- Backs up a hinge where it is screwed to a thin steel wall of a benchtop incubator. The same piece must serve in the cabinet and in the door, top and bottom.
- The wall is 1.21 mm steel with two 6.4 mm holes, 30 mm apart. The hinge's two M5 screws come from outside; nobody can reach the inside once the product is closed.
- Room inside, from the midpoint between the holes: along their line 26 mm one way and 30 mm the other; across it 18 mm to a folded flange on one side and 34 mm on the other.
- Load on the pair of screws: 160 N straight out from the wall, and the door's whole 150 N downward if one hinge takes it all.
- Painted together with the wall, used indoors.
- 2,400 a year.

The wall is too thin to hold an M5 thread or to take 160 N at two points, so the plate has to supply both thread and stiffness. I make it 3.42 mm thick in mild steel: (3.42/1.21)³ makes it about 23 times as stiff as the wall.

It is laser-cut, 50 x 49 mm with 2 mm corners. The two 6.4 mm holes take clinched M5 nuts, which can't turn when the screws come in from outside. Then it is spot welded to the wall and painted with it, which is why it is weldable plain steel.

The holes sit off centre. The plate reaches 16.5 mm towards the near flange and 32.5 mm the other way, using the room there is to spread the load. Along the holes it is symmetrical, 25 mm each way, so one piece turned round fits all four places.

The part in CadQuery (millimetres):

```python
"""Hinge plate."""

import cadquery as cq

DOUBLER_T = 3.42
HINGE_PITCH = 30
CLINCH_D = 6.4

result = (
    cq.Workplane("XY")
    .center(0, 8)
    .rect(50, 49)
    .extrude(DOUBLER_T)
    .edges("|Z")
    .fillet(2)
    # Holes along z, through
    .cut(
        cq.Workplane("XY")
        .rarray(HINGE_PITCH, 1, 2, 1)
        .circle(CLINCH_D / 2)
        .extrude(DOUBLER_T)
    )
)
```
